Each wire terminal of a relay socket clamps with an M3 x 0.5 screw, and this nut takes the screw's pull from beneath a brass pad. It lies loose in a plastic pocket 6.0 mm by 6.2 mm, which must stop it turning while the screw is tightened to 0.7 N m, and the screw's thread reaches 3.5 mm below the pad with no wire, but perhaps only 1.3 mm over the thickest one. The cabinet is dry, the terminal may reach 100 °C, and 1,500,000 nuts are needed a year.

At 0.7 N m the screw pulls with about 0.7 / (0.2 x 0.003) = 1,170 N. The nut is 3.0 mm high, one thread diameter. With the whole thread engaged the shear is 1,170 / (π x 3 x 3 x 0.75) = 55 MPa. Over the thickest wire only 1.3 mm engages and it rises to about 130 MPa, which is the case to test.

A square turns least in a rectangular pocket. At 5.8 mm across it has 0.1 to 0.2 mm of play on each side, enough to drop in and too little to spin. The corners are rounded to 0.6 mm, because cold heading does not fill sharp ones.

For a million and a half a year, heading from C10C wire wastes little metal. The blank is then pierced, tapped and zinc plated.

The model, in build123d:

```python
"""Terminal nut."""

from build123d import *

THREAD = 3.0
NUT_W = 5.8
NUT_H = 3.0
NUT_R = 0.6

with BuildPart() as nut:
    with BuildSketch():
        RectangleRounded(NUT_W, NUT_W, NUT_R)
        Circle(THREAD / 2, mode=Mode.SUBTRACT)
    extrude(amount=NUT_H)

result = nut.part
```
